The top of a cast gearbox is open, so that a gear can be lowered in. Close it. A nitrile gasket, 152 x 144 mm outside, lies on the casting's milled top and settles to 0.85 mm. Take the gasket's centre as datum: four M6 tapped holes lie at 67 mm along and 63 mm across from it, and the opening is 118 x 128 mm, set 3 mm off centre lengthwise. The gear's teeth come within 2.3 mm of the casting's top. Inside is grease without pressure; outside are coolant, chips, and tools that get dropped. Fitters lift the lid to inspect the gears. One per machine, 200 a year.

With only four screws, up to 134 mm apart, the lid itself has to press the gasket between them. A thin sheet would bow there and leak, so I take 12 mm plate of S235. It also shrugs off a dropped tool. At 200 a year it is milled from plate and painted; a casting would need a pattern for a flat slab.

The outline is the gasket's, 152 x 144 mm, with 6 mm corners. The underside is flat, since the gear leaves only about 3 mm below it with the gasket in place.

Each 6.6 mm hole has a counterbore 11 mm wide and 6 mm deep. An M6 cap head sinks level with the top, where chips can't lodge against it, and 6 mm of steel remain under it. The upper edge is rounded to 4 mm.

CAD program (build123d, mm):

```python
"""Gearbox lid."""

from math import radians, tan
from typing import NamedTuple
from build123d import *

DOWN = (0, 0, -1)
SIDES = (-1, 1)
LEAD_IN = 0.5
BOX_W = 144
LID_L = 152
LID_T = 12
LID_R = 6
LID_EDGE = 4
LID_SCREW_IN = 9
PITCH = {4: 0.7, 5: 0.8, 6: 1, 8: 1.25, 10: 1.5, 12: 1.75, 16: 2}
CLEAR = {4: 4.5, 5: 5.5, 6: 6.6, 8: 9, 10: 11, 12: 13.5}


class Holes(NamedTuple):
    """Like holes that start at their points and run along way. A counterbore or spot face (head) reaches back from there by sink."""

    points: list
    way: tuple
    d: float
    depth: float
    kind: str = "drill"
    through: bool = False
    head: float = 0
    sink: float = 0
    fine: float = 0

    @property
    def pitch(self):
        return self.fine or PITCH[self.d]

    @property
    def drill_d(self):
        return round(self.d - (self.pitch if self.kind == "tap" else 0.2 * (self.kind == "ream")), 1)

    @property
    def drill_depth(self):
        return self.depth + (0 if self.through else 2.5 * self.pitch if self.kind == "tap" else 2 * (self.kind == "ream"))


LID_SCREWS = [(e * (LID_L / 2 - LID_SCREW_IN), s * (BOX_W / 2 - LID_SCREW_IN)) for e in SIDES for s in SIDES]
LID_HOLES = Holes([(x, y, LID_T / 2) for x, y in LID_SCREWS], DOWN, CLEAR[6], LID_T / 2, through=True, head=11, sink=LID_T / 2)


def outline(points, plane=Plane.XY):
    """A sketch through corners (u, v) or (u, v, radius)."""
    with BuildSketch(plane) as sketch:
        with BuildLine():
            Polyline([p[:2] for p in points], close=True)
        make_face()
        for p in points:
            if len(p) > 2 and p[2]:
                fillet(sketch.vertices().sort_by_distance((*p[:2], 0))[0], p[2])
    return sketch.sketch


def turned(points):
    """A solid turned about z from corners (radius, z)."""
    with BuildPart() as part:
        revolve(outline(points, Plane.XZ), Axis.Z)
    return part.part


def cut_holes(*sets):
    for h in sets:
        r, core = h.d / 2, h.drill_d / 2
        mouth = [(0, -h.sink), (h.head / 2, -h.sink), (h.head / 2, 0)] if h.head else [(0, 0)]
        mouth += [(r + LEAD_IN, 0), (r, LEAD_IN)] if h.kind == "ream" else [(r, 0)]
        end = [(r, h.depth), (core, h.depth), (core, h.drill_depth)] if h.kind == "tap" and not h.through else [(r, h.drill_depth)]
        tool = turned(mouth + end + [(0, h.drill_depth + (0 if h.through else core / tan(radians(59))))])
        with Locations(*[Plane(p, z_dir=h.way).location for p in h.points]):
            add(tool, mode=Mode.SUBTRACT)


with BuildPart() as lid:
    with BuildSketch():
        RectangleRounded(LID_L, BOX_W, LID_R)
    extrude(amount=LID_T)
    fillet(lid.edges().group_by(Axis.Z)[-1], LID_EDGE)
    cut_holes(LID_HOLES)

result = lid.part
```
